Two side rails, 440 mm apart over their outer faces, form the frame of a 1,600 mm belt conveyor for seedling trays, and one design should serve both sides. From the drum's axis, which lies 90 mm from the head end, the tail roller's axle (20 mm, with flats 14 mm apart) sits 1,420 mm away and must slide to tension the belt; the belt's top is 53 mm above the axis, and tray bodies 280 mm wide run on it with their 300 mm rims from 77 mm up. The drum's bearing has bolts 45 mm above and below the axis, or a gearmotor has four on an 83 mm square, all M10; legs and stations sit below and above at multiples of 100 mm from the head end, with M10 bolts 50 mm to each side and 185 mm from the centreline, and load one rail with up to 1.1 kN between supports 1,100 mm apart. The hall is damp and dusty; 200 rails are needed a year.

A channel folded from 3 mm mild steel does three jobs: its web holds drum and roller, its lower flange takes the legs, and its upper flange guides the trays.

The channel is 140 mm high, so its top lies 70 mm over the axis, under the rims. The 77 mm flanges end 143 mm from the centreline, 3 mm from the tray bodies. Over the last 600 mm at each end they open to 172 mm, to catch a tray that arrives off line.

The web is alike above and below the axis, so the same rail turned over fits the other side. Open slots let the drum's shaft and the axle slide in from the ends; the tail slot is 14.4 mm high and 115 mm deep, and holds the axle's flats. Both flanges have 16 square 11 mm holes at 100 mm pitch.

Bending is 1.1 kN x 1.1 m / 4 = 0.30 kN m. Over about 35 cm³ at a hole that is 9 MPa.

The model, in CadQuery:

```python
"""Rail 1600. The drum's axis lies on x = z = 0, and x runs to the tail roller.
The web's outer face lies on y = 0, 220 from the conveyor's centreline, and the flanges point to +y, toward that line."""

import cadquery as cq

BEND = 2  # inside radius of every fold, in sheet thicknesses
RAIL_H, RAIL_T = 140, 3
HALF = 220  # centre of a conveyor to the outside of its rails
LANE, MOUTH, LEAD_IN = 143, 172, 600  # the top flanges guide the tray's body with 3 a side, and open out at both ends
GRID, GRID_Y = 100, 185  # square holes for M10 in both flanges, for legs and stations
DRUM_END = 90  # end of a rail to its drum or tail roller
HEAVY_D = 30
OVAL_PITCH, SQUARE_PITCH = 90, 83  # bolt holes of UCFL204 and UCF206
AXLE_D = 20
AXLE_FLAT = 14

length = 1600

flange = HALF - LANE
tail = length - 2 * DRUM_END

inside = (
    cq.Workplane("XY", origin=(tail / 2, RAIL_T, 0))
    .box(length - 1, flange - RAIL_T, RAIL_H - 2 * RAIL_T, centered=(True, False, True))
    .edges("|X and <Y")
    .fillet(BEND * RAIL_T)
)
rail = (
    cq.Workplane("XY", origin=(tail / 2, 0, 0))
    .box(length - 1, flange, RAIL_H, centered=(True, False, True))
    .edges("|X and <Y")
    .fillet((BEND + 1) * RAIL_T)
    .cut(inside)
)

for end, inward in ((-DRUM_END, 1), (tail + DRUM_END, -1)):
    mouth = (
        cq.Workplane("XY")
        .polyline([
            (end, flange),
            (end, flange + LANE - MOUTH),
            (end + inward * min(LEAD_IN, length / 2 - 20), flange),
        ])
        .close()
        .extrude(RAIL_H, both=True)
    )
    rail = rail.cut(mouth)

web_holes = (
    cq.Workplane("XZ")
    .workplane(offset=1)
    .pushPoints([(-DRUM_END, 0)])  # the drum and the tail roller slide in from the ends
    .slot2D(2 * DRUM_END + HEAVY_D + 10, HEAVY_D + 10)
    .pushPoints([(tail + DRUM_END, 0)])
    .rect(2 * DRUM_END + AXLE_D + 30, AXLE_FLAT + 0.4)
    .pushPoints([(0, OVAL_PITCH / 2), (0, -OVAL_PITCH / 2)])
    .rect(11, 11)
    .rarray(SQUARE_PITCH, SQUARE_PITCH, 2, 2)
    .rect(11, 11)
    .extrude(-RAIL_T - 2)
)
flange_holes = (
    cq.Workplane("XY", origin=(tail / 2, HALF - GRID_Y, 0))
    .rarray(GRID, 1, length // GRID, 1)
    .rect(11, 11)
    .extrude(RAIL_H, both=True)
)

result = rail.cut(web_holes).cut(flange_holes)
```
